Nine of these per toy, 270,000 a year: the piece that keeps a wheel on its hub, put on and taken off by a child's fingers. The hub is a hollow octagonal plug, 9 mm long from its seat. The wheel takes up the first 5 mm, so you have the last 4, where the plug measures 13.9 mm over flats falling to 13.8, with a bore of 11.

Your piece bears on the wheel's boss, 19 mm across. In one position that boss lies at the bottom of a recess 21.8 mm in diameter and 9 mm deep, and the child still has to get hold of it. Stay within 20 mm outward of the boss. It should pull off at 10 to 40 N, many times over.

Repeated pushing on and off asks for a springy, slippery plastic, so this is acetal, injection moulded.

The recess sets the outside. A 21 mm flange clears its wall by 0.4 mm and covers the boss. At 15 mm tall, the cap stands 6 mm out of the recess, and 18 flutes round its 15 mm body give fingers a hold.

The socket is 4.1 mm deep, so the cap meets the boss before the plug bottoms. Its four ribs are 0.08 mm tighter than the plug and stand square to each other. Only the plug's open end is gripped, which springs easily, so the ribs need not be paired to soften the fit. I estimate 28 N to pull it off, to be tested. Behind the socket the body is cored to walls of about 1.8 mm between the flutes.

The model, in CadQuery:

```python
"""Hub cap."""

import math
import cadquery as cq

PORT, PORT_LENGTH, PORT_BORE = 14, 9, 11  # octagons, over flats
SLEEVE = 17.6
GRIP, GRIP_RIB, RELIEF = 0.08, 1.4, 0.24
SQUARE_RIBS = (0, 90, 180, 270)
SEAT_DRAFT = 0.6
LEAD_IN = 0.4
HUB = 5
CAP_FLANGE, CAP_BODY, CAP_HEIGHT, CAP_FLUTES = 21, 15, 15, 18


def slope(length, angle):
    return length * math.tan(math.radians(angle))


def ribbed(flats, z):
    """An octagon with a rib on each side whose angle is in SQUARE_RIBS: flats is over the ribs, and the sides stand back by half of RELIEF."""
    side, crest = (flats + RELIEF) / 2, GRIP_RIB / 2
    corner = slope(side, 22.5)
    plain = [(side, -corner)]
    raised = [*plain, (side, -crest - 0.3), (flats / 2, -crest), (flats / 2, crest), (side, crest + 0.3)]
    points = []
    for turn in range(0, 360, 45):
        c, s = math.cos(math.radians(turn)), math.sin(math.radians(turn))
        points += [cq.Vector(x * c - y * s, x * s + y * c, z) for x, y in (raised if turn in SQUARE_RIBS else plain)]
    return cq.Wire.makePolygon(points, close=True)


def revolved(*points):
    """What is revolved about z, as (diameter, height)."""
    section = [(diameter / 2, z) for diameter, z in points]
    return cq.Workplane("XZ").polyline(section).close().revolve(360, (0, 0, 0), (0, 1, 0))


def peg(diameter, start, end, draft):
    """A boss or a cored hole, which narrows from start to end."""
    return revolved((0, start), (diameter, start), (diameter - 2 * slope(abs(end - start), draft), end), (0, end))


def port_flats(z):
    return PORT - 2 * slope(z, SEAT_DRAFT)


def socket_room(depth, beyond):
    """What takes a port from below; beyond: how much of the port lies before the mouth."""
    rows = [(port_flats(beyond + z) - GRIP + wider, z) for z, wider in ((0, 2 * LEAD_IN), (LEAD_IN, 0), (depth, 0))]
    return cq.Workplane(obj=cq.Solid.makeLoft([ribbed(*row) for row in rows], True))


grip, step = PORT_LENGTH - HUB + 0.1, PORT_LENGTH - HUB + 1.6
body = revolved((0, 0), (CAP_FLANGE, 0), (CAP_FLANGE - 0.1, 2.4), (CAP_FLANGE - 1.2, 3), (SLEEVE + 0.6, 3), (SLEEVE + 0.4, step - 0.6), (SLEEVE - 0.8, step),
                (CAP_BODY, step), (CAP_BODY - 1, CAP_HEIGHT - 2), (CAP_BODY - 3, CAP_HEIGHT - 0.9), (5, CAP_HEIGHT), (3, CAP_HEIGHT), (2.4, CAP_HEIGHT - 0.4), (0, CAP_HEIGHT - 0.4))

flute = (
    cq.Workplane("XY")
    .circle(0.55)
    .extrude(CAP_HEIGHT)
    .rotate((0, 0, 0), (0, 1, 0), -3.5)
    .translate((0, 0, step + 0.5))
    .val()
)
flutes = (
    cq.Workplane("XY")
    .polarArray(CAP_BODY / 2 + 0.15, 0, 360, CAP_FLUTES)
    .eachpoint(lambda loc: flute.moved(loc))
)

result = (
    body.cut(flutes)
    .cut(socket_room(grip, HUB))  # it has only the port's springy end to grip
    .cut(peg(PORT_BORE + 0.4, grip, CAP_HEIGHT - 2.2, 3.5))
)
```
